Four clamps hold a 15 inch touch screen in the sheet front of a dicing saw's console, from behind, 480 a year. The screen's case is 384 mm wide and 50 mm deep behind its bezel, the bezel is 404 mm wide, and the front is 1.5 mm thick with a cut-out 385 mm wide; the back of the case has M4 threads 12 mm in from its left and right sides, in pairs 200 mm apart in height. The screen weighs 4.7 kg with its centre about 25 mm behind the front, and it has to come out for replacement without marks or screws on the console's face.

Screws through the front would show, so each clamp pulls from the case's back and pushes on the sheet's inside. It is an L of 2 mm galvanised strip, 24 mm wide, with a 4.5 mm hole in its foot for the M4 screw. Being zinc coated, it needs no paint inside the console.

The leg reaches 49.5 mm forward from the foot. That is 1 mm more than the 48.5 mm from the case's back to the sheet: 50 less the 1.5 mm sheet. It stands 17 to 19 mm out from the screw, which is 5 to 7 mm beside the case. There it misses the cut-out's edge by 4.5 mm and still lies behind the bezel, so the sheet can be squeezed between the two and not bent.

The extra 1 mm is what squeezes it. A leg of 48.5 mm would only just touch the sheet when the foot lies flat on the case, and one bent 0.3 mm short would leave the screen loose by as much. With the longer leg the foot rests on the case at its far end and stands off it beside the leg. So the clamp leans by 2°, and the leg meets the sheet 19 mm out from the screw, still 3 mm inside the bezel's edge. The screw is tightened until the screen sits firm: 50 N at each leg is plenty, and with 19 mm of lever it puts some 73 N/mm² in the foot at its hole.

The load is small. The screen's weight tips it with 46 N x 25 mm, and over 200 mm the two lower clamps hold that with about 3 N each. At the foot's hole this is some 4 N/mm².

CAD program (build123d, mm):

```python
"""Screen clamp. The origin is the middle of the screw's hole, on the foot's face toward the case; z points forward to the sheet, and x outward past the case's side."""

import math
from build123d import *

RIGHT = (1, 0, 0)
REAR = (0, 1, 0)
UP = (0, 0, 1)
CUT = Mode.SUBTRACT
CLEAR = {3: 3.4, 4: 4.5, 5: 5.5, 6: 6.6, 8: 9, 10: 11, 12: 13.5}
SHEET, THICK_SHEET = 1.5, 2
SCREEN_DEEP = 50
LEG_SPARE = 1  # the leg is longer than the way from the case's back to the sheet, so that the screw squeezes the sheet


def span(size, middle=0):
    return middle - size / 2, middle + size / 2


WAY = {"x": Vector(RIGHT), "y": Vector(REAR), "z": Vector(UP)}


def across(axis, at):
    return {"x": Plane.YZ.offset(at), "y": Plane.XZ.offset(-at), "z": Plane.XY.offset(at)}[axis]


def bores(axis, ends, d, spots=((0, 0),)):
    with Locations(across(axis, sum(ends) / 2)):
        with Locations(*spots):
            Cylinder(d / 2, max(ends) - min(ends), mode=CUT)


def strip(line, t, r):
    """The section of a bent sheet: the metal lies left of the line, r is the inside radius."""
    line = [Vector(*p) for p in line]
    ways = [(b - a).normalized() for a, b in zip(line, line[1:])]
    lefts = [Vector(-w.Y, w.X) for w in ways]
    edges = [Edge.make_line(line[k], line[k] + lefts[k] * t) for k in (0, -1)]
    for off in (0, t):
        here = line[0] + lefts[0] * off
        for k, (a, b) in enumerate(zip(ways, ways[1:])):
            turn = math.atan2(a.cross(b).Z, a.dot(b))
            back = (r + t * (turn > 0)) * math.tan(abs(turn) / 2)
            start, end = line[k + 1] - a * back + lefts[k] * off, line[k + 1] + b * back + lefts[k + 1] * off
            edges += [Edge.make_line(here, start)] if (start - here).length > 1e-6 else []
            edges.append(Edge.make_tangent_arc(start, a, end))
            here = end
        edges.append(Edge.make_line(here, line[-1] + lefts[-1] * off))
    return Face(Wire.combine(edges)[0])


def bent(axis, ends, line, t=SHEET, r=None):
    """A sheet whose bends all run along one axis."""
    extrude(across(axis, min(ends)) * strip(line, t, r or t), max(ends) - min(ends), dir=WAY[axis])


with BuildPart() as clamp:
    bent("y", span(24), [(-10, -THICK_SHEET), (19, -THICK_SHEET), (19, SCREEN_DEEP - SHEET + LEG_SPARE)], THICK_SHEET)
    bores("z", (-THICK_SHEET, 0), CLEAR[4])

result = clamp.part
```
